In a solder wire feeder, a small wheel presses the wire against a driven roller. This lever carries the wheel, and a thumb must be able to open it to thread new wire.

Datum: the wheel's axis on the mounting plate; x to the rear, y up, z off the plate, in mm.

- Pivot: a shoulder screw, 4 across and 8 long, at y 26.
- Wheel: a 623 bearing (bore 3, inner ring 5.2 across), seated at z 7.9 and held by an M3 screw.
- Spring: 4 across, pushing forward at y 9, z 3.7, with 15.6 N closed and 24 N open.
- Wire: upright at x −7.5, z 10, inside a 3 mm tube from y 11 upward. A fixed bar crosses above y 33.
- Opening: 6° of swing, with under 20 N from a thumb in front of the wire.
- 200 a year.

The spring acts 17 mm from the pivot and the wheel 26 mm, so the wire is pressed with 15.6 × 17 / 26 = 10 N.

The thumb has to be in front of the wire, while the wheel is behind it. That makes the lever a bell crank: a second arm leaves at the pivot and passes between plate and wire. At 7.4 mm thick it clears the tube by 1.1 mm. Its end, 42 mm forward, stands up as a tab 20 × 20 mm. Pressed down at its middle, 32 mm from the pivot, it needs 24 × 17 / 32 = 13 N.

Two low bosses rise to 7.9 mm. The one under the wheel is 5 mm across, so it touches only the bearing's inner ring. The one at the pivot leaves 0.1 mm of play under the screw's head. A blind seat of 4.3 mm holds the spring.

Milled aluminium needs two set-ups; the spring seat is drilled from the side in a jig.

The model, in OpenSCAD:

```openscad
// Pinch lever. A bell crank: its second arm passes under the wire to the thumb tab.

$fn = 96;
eps = 0.01;

LEVER_L = 26;
LEVER_W = 9;
LEVER_T = 7.4;
LEVER_BOSS = 7.9;
LEVER_SPRING_Y = 9;
SEAT_D = 4.3;
SEAT_L = 2.5;
THUMB_REACH = 42;  // 13 N on the lever's thumb tab open the nip
THUMB_L = 20;
THUMB_H = 20;

r = LEVER_W / 2;

function unit(v) = v / norm(v);
function xy(c) = [c[0], c[1]];

// The arc that rounds corner p, between its neighbours.
function corner_arc(before, p, after, radius) =
    let (
        a = unit(before - p),
        b = unit(after - p),
        half = acos(a * b) / 2,
        centre = p + unit(a + b) * radius / sin(half),
        start = p + a * radius / tan(half) - centre,
        from = atan2(start[1], start[0]),
        turn = (cross(a, b) < 0 ? 1 : -1) * (180 - 2 * half),
        steps = ceil($fn * abs(turn) / 360)
    )
    [for (i = [0:steps])
        centre + radius * [cos(from + turn * i / steps), sin(from + turn * i / steps)]];

// An outline through (x, y, radius) corners.
module rounded_outline(corners) {
    n = len(corners);
    polygon([
        for (i = [0:n - 1])
            each corner_arc(xy(corners[(i + n - 1) % n]), xy(corners[i]),
                            xy(corners[(i + 1) % n]), corners[i][2])
    ]);
}

module boss(point, d, height) {
    translate(point) cylinder(d = d, h = height);
}

// A through hole whose mouth lies at the point and looks up.
module drill(point, d, depth) {
    translate(point - [0, 0, depth + eps]) cylinder(d = d, h = depth + 2 * eps);
}

module spring_seat() {
    tip = SEAT_L + 0.29 * SEAT_D;
    translate([LEVER_W / 2, LEVER_SPRING_Y, LEVER_T / 2])
        rotate([0, -90, 0])
            rotate_extrude()
                polygon([
                    [0, -eps],
                    [SEAT_D / 2, -eps],
                    [SEAT_D / 2, SEAT_L],
                    [0.1, tip],  // the drill's point
                    [0, tip]
                ]);
}

module lever() {
    difference() {
        union() {
            difference() {
                linear_extrude(THUMB_H)
                    rounded_outline([
                        [-r, -r, 4],
                        [r, -r, 4],
                        [r, LEVER_L + r, 4],
                        [-THUMB_REACH, LEVER_L + r, 2],
                        [-THUMB_REACH, LEVER_L - r, 2],
                        [-r, LEVER_L - r, 5.2]
                    ]);
                translate([THUMB_L - THUMB_REACH, -r - eps, LEVER_T])
                    cube([THUMB_REACH - THUMB_L + r + eps,
                          LEVER_L + LEVER_W + 2 * eps,
                          THUMB_H - LEVER_T + eps]);
            }
            boss([0, 0, 0], 5, LEVER_BOSS);
            boss([0, LEVER_L, 0], 7, LEVER_BOSS);
        }
        drill([0, 0, LEVER_BOSS], 3, LEVER_BOSS);
        drill([0, LEVER_L, LEVER_BOSS], 4.1, LEVER_BOSS);
        spring_seat();
    }
}

lever();
```
